A combat robot's main switches sit on the hull's floor, but must be turned from above on the closed robot with a 6 mm hexagon key. Each needs an extension from the switch's rotor, which has a 6.1 mm hexagon socket 8 mm deep; measured up from that socket's bottom, a 3 mm bracket deck with a 12.5 mm hole lies from 116 to 119 mm and the roof plate begins at 122 mm. A drive motor's can passes 7.5 mm from the spindle's axis at heights between 40 and 104 mm. The robot may be upside down when the switch is used, and the extension must not fall out; two are needed a year.

The spindle is 120 mm long and ends 2 mm below the roof. Its lower end is a 6 mm hexagon, 10 mm long, which stands 8 mm deep in the rotor. The upper end has the matching socket, 8 mm deep, with chip room below for the broach.

The head, 12 mm across, turns in the deck's hole. Just under the deck a 16 mm collar with 0.5 mm of play stops the spindle from dropping out when the robot is inverted, so the shank stays in its socket.

That collar could not run the full length, because at 8 mm radius it would rub on the motor's can. Between collar and shank I turn the neck down to 8 mm, which leaves 3.5 mm.

The small hexagons carry all the torque, hence 42CrMo4. The head is turned first and the slender neck against a tailstock; the shank is then milled and the socket broached.

The part in build123d (millimetres):

```python
"""Switch spindle. It extends the main switch's rotor up to the roof; z = 0 stands in the rotor's socket."""

from build123d import *

EDGE = 0.6  # chamfer of turned edges and lead-ins


def grid(xs, ys):
    return [(x, y) for x in xs for y in ys]


def corners_of(x, y):
    return grid((-x, x), (-y, y))


PLATE_T = 10
BOTTOM_Z, TOP_Z = 20, 180
FLOOR_Z, ROOF_Z = BOTTOM_Z + PLATE_T, TOP_Z - PLATE_T
SWITCH = (46, 36, 26)
SPINDLE_D = 12
SPINDLE_NECK_D = 8
SPINDLE_HEAD_L = 12
SPINDLE_TOP_Z = ROOF_Z - 2
KEY_AF, KEY_PLAY, KEY_PILOT_D, KEY_DEPTH, KEY_CHIP_ROOM = 6, 0.1, 6.2, 8, 2  # the hexagon key, and the broached sockets for it
SPINDLE_Z, SPINDLE_SHANK_L = FLOOR_Z + SWITCH[2] - KEY_DEPTH, KEY_DEPTH + 2  # its hexagon shank stands in the switch's rotor
SPINDLE_COLLAR_D, SPINDLE_END_PLAY = 16, 0.5  # under the bracket's deck, the collar keeps the spindle in when the robot is upside down
BRACKET_T = 3
BRACKET_Z = ROOF_Z - 3


def level(z):
    return Plane.XY.offset(z)


def half_section(outside, bores=(), edge=EDGE):
    """Half section of a turned piece from its steps (diameter, from z, to z), with every outer corner chamfered."""
    with BuildSketch(Plane.XZ) as section:
        for steps, mode in ((outside, Mode.ADD), (bores, Mode.SUBTRACT)):
            for d, start, end in steps:
                with Locations((0, start)):
                    Rectangle(d / 2, end - start, align=Align.MIN, mode=mode)
        face = section.face()
        metal = lambda v: sum(face.is_inside((v.X + dx, v.Y + dy, 0)) for dx, dy in corners_of(0.01, 0.01))
        chamfer([v for v in section.vertices() if v.X > 0 and metal(v) == 1], edge)
    return section.sketch


def hexagon(across_flats, height, z=0, mode=Mode.ADD):
    with BuildSketch(level(z)) as section:
        RegularPolygon(across_flats / 2, 6, major_radius=False)
    extrude(section.sketch, amount=height, mode=mode)


top, collar = SPINDLE_TOP_Z - SPINDLE_Z, BRACKET_Z - BRACKET_T - SPINDLE_END_PLAY - SPINDLE_Z
with BuildPart() as spindle:
    revolve(half_section([(SPINDLE_NECK_D, 0, top), (SPINDLE_COLLAR_D, top - SPINDLE_HEAD_L, collar), (SPINDLE_D, collar, top)],
                         [(KEY_PILOT_D, top - KEY_DEPTH - KEY_CHIP_ROOM, top)]), Axis.Z)
    with BuildSketch():
        Circle(SPINDLE_NECK_D)
        RegularPolygon(KEY_AF / 2, 6, major_radius=False, mode=Mode.SUBTRACT)
    extrude(amount=SPINDLE_SHANK_L, mode=Mode.SUBTRACT)
    hexagon(KEY_AF + KEY_PLAY, KEY_DEPTH, top - KEY_DEPTH, Mode.SUBTRACT)

result = spindle.part
```
